- Carries a welding robot's torch joint on one side of the forearm. It must be light.
- Datum: crossing of the bend axis (y) and torch axis (x forward); z up, mm.
- Bend reducer, on the right: turning face y −46, Ø50, six M4 on Ø38; its fixed case, Ø90, ends at y −52. A cable liner Ø16 is pressed in on the axis.
- Torch gears: wheel Ø102 on the x axis, pinion Ø62 at z −80, in grease between x 184 and 200. A gear cover, which carries the wheel's bearing, closes them at x 200, on two Ø4 dowels at y ±40, z −66.
- Shaft seal Ø62 × 7 behind the wheel; cable way Ø50 or more.
- Gearhead behind the pinion: face x 174, pilot Ø40, four M3 on Ø50.
- Motor leads run from the liner to that gearhead's motor, covered.
- Load: 51 N·m about y.
- Quantity: 400 a year.

The shape is a flat arm on the right that ends in a ring round the torch axis. Cast in A356, ordered in T6, it needs no joint between the two, and sand cores rough out the gear rooms.

The arm is 29 mm thick at the hub and 32 mm beyond it. A channel for the motor leads is milled into its left side under a thin lid. Below the channel 12 mm remain at the hub and 15 mm beyond it, and 7 mm under the heads of the hub screws. Six M4 at about 4 kN hold 6 × 4 × 0.15 × 19 = 68 N·m by friction, against 51.

The ring is 126 mm across and blends into a pod of 43 mm radius round the pinion. Wheel room, pinion room, seal seat and gearhead pilot are all bored from the front. The wheel's bearing sits in the gear cover, so the 80 mm between the gears hangs on the gearhead's pilot and the two dowel holes, which are reamed in the same set-up, and on the cover's own dowel holes and bearing seat.

The gearhead's pilot has a flared mouth at the back, which leads its O-ring in. A lug on the left takes the grease nipple and has two more tapped holes.

The model, in build123d:

```python
"""Wrist body."""

import math
from collections import namedtuple
from functools import cache
from build123d import *

SHOULDER_X, SHOULDER_Z = 160, 430
ELBOW_RISE = 200
TWIST_Y = -134
TWIST = (0, TWIST_Y)
MIDDLE = (0, 0)
STOCK = 3  # on the machined faces of castings
DRAFT = 1.5
LEAD_IN = 0.6
Stage = namedtuple("Stage", "module pinion wheel")
STAGES = {"J1": Stage(1.5, 30, 108), "J7": Stage(1.25, 48, 84), "J4": Stage(1.5, 56, 120), "J6": Stage(1, 60, 100)}


def polar(centre, radius, angle):
    return (centre[0] + radius * math.cos(math.radians(angle)), centre[1] + radius * math.sin(math.radians(angle)))


def ring(centre, circle, count, start=0):
    return [polar(centre, circle / 2, start + 360 * k / count) for k in range(count)]


def centres(stage):
    return stage.module * (stage.pinion + stage.wheel) / 2


J7_SWING = 160
J7_MOTOR = polar(TWIST, centres(STAGES["J7"]), J7_SWING)
J6_MOTOR = polar(MIDDLE, centres(STAGES["J6"]), -90)
J1_ROOF = 163
J1_FACE = 184
CHEEK_R = 87
NECK_R = 86
HEAD_R = 108
BEAM_IN = -60
HUB5_R, HUB5_OUT, HUB5_IN = 40, -51, -22
CASE_R, CASE_POD_R, CASE_BACK, CASE_FRONT = 63, 43, 174, 200


def spot(axis, u, v, w):
    return Vector(*{"X": (w, u, v), "Y": (u, w, v), "Z": (u, v, w)}[axis[-1]])


def corners(points, inset=0):
    """For each corner of an outline that is drawn in by inset: where its arc starts, its middle, its end, and its signed radius."""
    found = []
    for before, here, after in zip(points[-1:] + points[:-1], points, points[1:] + points[:1]):
        p = complex(*here[:2])
        a, b = p - complex(*before[:2]), complex(*after[:2]) - p
        a, b = a / abs(a), b / abs(b)
        turn = math.atan2((b / a).imag, (b / a).real)
        inward = 1j * (a + b) / abs(a + b)
        p += inward * inset / math.cos(turn / 2)
        r = math.copysign(max(here[2] - inset * math.copysign(1, turn), 0.5), turn) if here[2:] and here[2] else 0
        reach = r * math.tan(turn / 2)
        found.append((p - a * reach, p + inward * r * (1 / math.cos(turn / 2) - 1), p + b * reach, r))
    return found


def outline(axis, points, w, inset=0):
    arcs = [[spot(axis, p.real, p.imag, w) for p in arc[:3]] for arc in corners(points, inset)]
    edges = []
    for (start, middle, end), following in zip(arcs, arcs[1:] + arcs[:1]):
        if (end - start).length > 1e-6:
            edges.append(Edge.make_three_point_arc(start, middle, end))
        if (following[0] - end).length > 1e-6:
            edges.append(Edge.make_line(end, following[0]))
    return Wire(edges)


def rect(u0, u1, v0, v1, r=0):
    return [(u0, v0, r), (u1, v0, r), (u1, v1, r), (u0, v1, r)]


def swung(points, angle, centre=MIDDLE):
    """An outline or a list of places, turned about its origin and set down at centre."""
    turned = [complex(*p[:2]) * complex(*polar(MIDDLE, 1, angle)) + complex(*centre) for p in points]
    return [(q.real, q.imag, *p[2:]) for p, q in zip(points, turned)]


def link(a, ra, b, rb):
    """The outline round two circles."""
    way = math.degrees(math.atan2(b[1] - a[1], b[0] - a[0]))
    open_by = math.degrees(math.acos((ra - rb) / math.dist(a, b)))
    ends = ((b, rb, way, open_by / 2), (a, ra, way + 180, 90 - open_by / 2))
    return [(*polar(c, r / math.cos(math.radians(half)), middle + side * half), r) for c, r, middle, half in ends for side in (-1, 1)]


def about(centre, r, a, b):
    """The corners that lead from corner a round a circle to corner b."""
    first, last = (math.degrees(math.atan2(p[1] - centre[1], p[0] - centre[0]) + side * math.acos(r / math.dist(p[:2], centre)))
                   for p, side in ((a, 1), (b, -1)))
    quarter = (last - first) % 360 / 4
    return [a, *((*polar(centre, r / math.cos(math.radians(quarter)), first + k * quarter), r) for k in (1, 3)), b]


def pad(axis, points, a, b, draft=0, edge=0):
    """An outline at level a, extruded to b with draft, and rounded there."""
    with BuildPart() as solid:
        if draft:
            loft([Face(outline(axis, points, a)), Face(outline(axis, points, b, abs(b - a) * math.tan(math.radians(draft))))], ruled=True)
        else:
            extrude(Face(outline(axis, points, a)), amount=abs(b - a), dir=spot(axis, 0, 0, b - a).normalized())
        if edge:
            fillet(solid.faces().sort_by(Axis((0, 0, 0), spot(axis, 0, 0, b - a)))[-1].edges(), edge)
    return solid.part


def spun(axis, centre, profile):
    """A profile of corners (radius, w, rounding), revolved about the axis through centre."""
    flat = outline("Y", profile, 0)
    frame = Plane(spot(axis, *centre, 0), x_dir=spot(axis, -0.6, -0.8, 0), z_dir=spot(axis, 0, 0, 1))
    with BuildPart() as solid:
        revolve(frame * Face(flat), Axis(frame.origin, frame.z_dir))
    return solid.part


def rod(axis, centre, d, a, b):
    return Solid.make_cylinder(d / 2, abs(b - a), Plane(spot(axis, *centre, min(a, b)), z_dir=spot(axis, 0, 0, 1)))


def blend(form, solid, radius, above=-math.inf):
    """Adds a solid to the form that is being built, with a fillet wherever the two meet above that height."""
    add(solid)
    fillet([e for e in form.edges(Select.NEW) if e.center().Z > above], radius)


Cut = namedtuple("Cut", "kind name side where d top floor pitch", defaults=[0])
PITCH = {3: 0.5, 4: 0.7, 5: 0.8, 6: 1, 8: 1.25, 10: 1.5, 12: 1.75, 16: 2}
CLEAR = {3: 3.4, 4: 4.5, 5: 5.5, 6: 6.6, 8: 9, 10: 11, 12: 13.5, 16: 18}
HEAD = {3: 5.5, 4: 7, 5: 8.5, 6: 10, 8: 13, 10: 16, 12: 18}
FLARE = 30  # degrees a side


def face(name, side, points, top, floor):
    return Cut("face", name, side, points, 0, top, floor)


def pocket(name, side, points, top, floor):
    return Cut("pocket", name, side, points, 0, top, floor)


def sink(name, side, places, d, top, floor):
    return Cut("sink", name, side, places, d, top, floor)


def bore(name, side, centre, d, top, floor):
    """A fine-bored seat with a lead-in."""
    return Cut("bore", name, side, [centre], d, top, floor)


def drill(name, side, places, d, top, floor):
    return Cut("drill", name, side, places, d, top, floor)


def ream(name, side, places, d, top, floor):
    return Cut("ream", name, side, places, d, top, floor)


def tap(name, side, places, d, top, depth, pitch=None):
    return Cut("tap", name, side, places, d, top, top - depth * (1 if side[0] == "+" else -1), pitch or PITCH[d])


def flare(name, side, centre, d, top, floor):
    """A lead-in at the far end of a bore."""
    return Cut("flare", name, side, [centre], d, top, floor)


def tap_drill(cut):
    return round(cut.d - cut.pitch + 0.001, 1)


def cutters(cuts):
    """The solids that a list of machined features takes away."""
    solids = []
    for cut in cuts:
        out, r = 1 if cut.side[0] == "+" else -1, cut.d / 2
        if not cut.d:
            solids.append(pad(cut.side, cut.where, cut.floor, cut.top + out))
            continue
        profile = [(r, cut.top + out / 2), (r, cut.floor), (0, cut.floor)]
        if cut.kind == "bore":
            profile[:1] = [(r + LEAD_IN + 0.1, cut.top + out * 0.1), (r, cut.top - out * LEAD_IN)]
        if cut.kind == "drill":
            profile[-1] = (0, cut.floor - out * r * math.tan(math.radians(20)))
        if cut.kind == "back":
            profile[0] = (r, cut.top)
        if cut.kind == "flare":
            slope = math.tan(math.radians(FLARE))
            profile[:2] = [(r - slope, cut.top + out), (r + slope * abs(cut.top - cut.floor), cut.floor)]
        if cut.kind == "tap":
            core, end = tap_drill(cut) / 2, cut.floor - out * 2 * cut.pitch
            profile[-1:] = [(core, cut.floor), (core, end), (0, end - out * core * math.tan(math.radians(20)))]
        shape = spun(cut.side, MIDDLE, [(0, profile[0][1]), *profile])
        solids += [Pos(spot(cut.side, *place, 0)) * shape for place in cut.where]
    return solids


Servo = namedtuple("Servo", "label bought frame length flange pilot circle screw shaft reach key grams plugs")
SMALL_PLUGS = ("M12 power 6", "M8 6")
COVERED_PLUGS = ("Micro-Fit 2x3", "JST GH 6")
ROLL_SERVO = Servo("Roll servo", "150 W, 0.48 N m, 1.3 A", 60, 100, 6, 50, 70, 4, 11, 25, 4, 1250, SMALL_PLUGS)
WRIST_SERVO = Servo("Wrist servo", "100 W, 0.32 N m, 0.9 A", 40, 88, 5, 30, 46, 3, 8, 20, 3, 620, COVERED_PLUGS)
Gearhead = namedtuple("Gearhead", "bought ratio servo od flange pilot nose back holes screw output out out_holes out_screw grams")
GEARHEADS = {"J4": Gearhead("strain wave gearbox 20, 30 to 1, 15 N m", 30, ROLL_SERVO, 116, 9, 90, 14, 26, ring(MIDDLE, 104, 6), 5, 52, 18, ring(MIDDLE, 38, 6),
                            5, 1300),
             "J6": Gearhead("strain wave gearbox 11, 30 to 1, 2.2 N m", 30, WRIST_SERVO, 58, 6, 40, 8, 24, ring(MIDDLE, 50, 4), 3, 30, 11, ring(MIDDLE, 22, 6),
                            3, 260)}
BEND_OD = 90
BEND_OUTPUT = 50
BEND_OUT = 14
BEND_OUT_HOLES = ring(MIDDLE, 38, 6, 30)
FLANGE_SEAL = (48, 62, 7)
Saddle = namedtuple("Saddle", "d rise screw")
SADDLES = {"Trunk saddle": Saddle(17, 11, 4), "Loom saddle": Saddle(14, 10, 4), "Conduit saddle": Saddle(21, 34, 5), "Sleeve saddle": Saddle(23, 13.5, 5),
           "Hose saddle": Saddle(12, 8, 4),
           "Branch saddle": Saddle(9, 7, 4), "Tall branch saddle": Saddle(9, 34, 4), "Lead saddle": Saddle(5, 5, 3), "Tall lead saddle": Saddle(5, 28, 3)}


def ears(saddle, centre=MIDDLE, along=0):
    """A saddle's two screws, when its cable runs at the angle along."""
    return ring(centre, saddle.d + 5 + HEAD[saddle.screw], 2, along + 90)


CASE, CASE_LUG_Y = link(MIDDLE, CASE_R, J6_MOTOR, CASE_POD_R), CASE_R + 1


@cache
def wrist_form():
    with BuildPart() as form:
        add(pad("Y", about(MIDDLE, HUB5_R, (190, 31, 8), (190, -31, 8)), HUB5_IN + STOCK, HUB5_OUT - STOCK, DRAFT, 6))
        blend(form, pad("X", CASE, CASE_FRONT + STOCK, CASE_BACK - STOCK, DRAFT, 6), 5)
        add(pad("Y", rect(CASE_BACK + 1, CASE_FRONT - 1, -26, 26, 3), 52, CASE_LUG_Y + STOCK, DRAFT))  # lug on the left of the ring
    return form.part


Casting = namedtuple("Casting", "form rooms cuts")


def greaser(side, centre, skin, end):
    """Spot face, thread and passage for a grease nipple."""
    out = 1 if side[0] == "+" else -1
    return [sink("grease nipple seat", side, [centre], 12, skin + 4 * out, skin), tap("grease nipple", side, [centre], 6, skin, 7.5),
            drill("grease passage", side, [centre], 5, skin, end)]


def zero_notch(side, centre, r, angle, level):
    notch = swung(rect(r - 4, r + 8, -ZERO_GAUGE / 2, ZERO_GAUGE / 2, 2), angle, centre)
    return pocket("zero notch", side, notch, level, level - (4 if side[0] == "+" else -4))


GREASE = {"J1": ("+Z", (-32, 34), J1_FACE, J1_ROOF - 2), "J2": ("+Z", (SHOULDER_X, -27), SHOULDER_Z + CHEEK_R - 1, SHOULDER_Z + 65),
          "J7": ("-X", (J7_MOTOR[1], 348), -130.5, -110), "J3": ("-Z", (0, -11), 2 - NECK_R, -49),
          "J4": ("+Z", (122, 0), ELBOW_RISE + HEAD_R - 3, ELBOW_RISE + 91), "J6": ("+Y", (191, 0), CASE_LUG_Y, 50)}
ZERO_GAUGE = 5
CASE_SCREWS = [polar(MIDDLE, 57.5, a) for a in (-20, 30, 90, 150, 200)] + [polar(J6_MOTOR, 37.5, a) for a in (225, 315)]
CASE_DOWELS, CASE_FLOOR, FLANGE_SEAL_X = [(-40, -66), (40, -66)], 184, 175
WRIST_FLOOR, WRIST_LEAD, LUG_SCREWS = -39, (90, 0), [(181, z) for z in (-17, 17)]
WRIST_LID_SCREWS, J6_COVER_SCREWS = [(-33, 0), (40, -26), (40, 26), (136, -24), (136, 24)], [(-44, -52), (44, -52)]


def wrist_rooms():
    return [rod("X", MIDDLE, 54, 150, 230), rod("X", MIDDLE, 100, CASE_FLOOR + STOCK, 230), rod("X", J6_MOTOR, 60, CASE_FLOOR + STOCK, 230),
            pad("X", rect(-9, 9, -60, -40), CASE_FLOOR + STOCK, 230),
            rod("Y", MIDDLE, 48, WRIST_FLOOR + STOCK, 0), pad("Y", rect(0, 160, -10, 10, 8), WRIST_FLOOR + STOCK, 0)]


WRIST_BODY = Casting(wrist_form, wrist_rooms, [
    pocket("lid seat", "+Y", rect(-52, 169, -52, 52, 10), HUB5_IN + STOCK, HUB5_IN), sink("hub room", "+Y", [MIDDLE], 54, HUB5_IN, WRIST_FLOOR),
    pocket("lead channel", "+Y", [(0, -13), (141, -13, 6), (141, -46, 10), (164, -46, 10), (164, 13, 10), (0, 13)], HUB5_IN, WRIST_FLOOR),
    tap("lid screws", "+Y", WRIST_LID_SCREWS, 3, HUB5_IN, 8), tap("lead saddle", "+Y", ears(SADDLES["Lead saddle"], WRIST_LEAD), 3, WRIST_FLOOR, 6),
    pocket("lug face", "+Y", rect(166, 208, -34, 34, 10), CASE_LUG_Y + STOCK, CASE_LUG_Y), tap("lug screws", "+Y", LUG_SCREWS, 4, CASE_LUG_Y, 9.5),
    *greaser(*GREASE["J6"])[1:],
    sink("hub face", "-Y", [MIDDLE], BEND_OD + 4, HUB5_OUT - STOCK, HUB5_OUT), bore("J5 output seat", "-Y", MIDDLE, BEND_OUTPUT, HUB5_OUT, BEAM_IN + BEND_OUT),
    ream("liner seat", "-Y", [MIDDLE], 16, BEAM_IN + BEND_OUT, WRIST_FLOOR + 1), zero_notch("-Y", MIDDLE, HUB5_R - 3, 90, HUB5_OUT),
    drill("hub screws", "-Y", BEND_OUT_HOLES, CLEAR[4], BEAM_IN + BEND_OUT, WRIST_FLOOR + 1),
    face("cover seat", "+X", rect(-66, 66, -126, 66), CASE_FRONT + STOCK, CASE_FRONT), sink("wheel room", "+X", [MIDDLE], 105, CASE_FRONT, CASE_FLOOR),
    sink("pinion room", "+X", [J6_MOTOR], 65, CASE_FRONT, CASE_FLOOR), bore("seal seat", "+X", MIDDLE, FLANGE_SEAL[1], CASE_FLOOR, FLANGE_SEAL_X),
    sink("shaft way", "+X", [MIDDLE], 58, FLANGE_SEAL_X, CASE_BACK - 4),
    bore("gearhead pilot", "+X", J6_MOTOR, GEARHEADS["J6"].pilot, CASE_FLOOR, CASE_BACK - 4),
    flare("lead-in for the O-ring", "+X", J6_MOTOR, GEARHEADS["J6"].pilot, CASE_BACK + 1.5, CASE_BACK - 1),
    tap("cover screws", "+X", CASE_SCREWS, 4, CASE_FRONT, 10),
    ream("dowels", "+X", CASE_DOWELS, 4, CASE_FRONT, CASE_FRONT - 7),
    pocket("gearhead seat", "-Z", rect(150, CASE_BACK, -76, 76, 10), -124, -44), tap("motor cover", "-X", J6_COVER_SCREWS, 3, CASE_BACK, 8),
    tap("gearhead screws", "-X", swung(GEARHEADS["J6"].holes, 0, J6_MOTOR), 3, CASE_BACK, 6.8)])
form = WRIST_BODY.form()
rooms = WRIST_BODY.rooms()
cuts = WRIST_BODY.cuts

with BuildPart() as piece:
    add(form)
    for room in rooms:
        add(room, mode=Mode.SUBTRACT)
    for cut in cuts:
        add(cutters([cut]), mode=Mode.SUBTRACT, clean=False)

result = piece.part
```
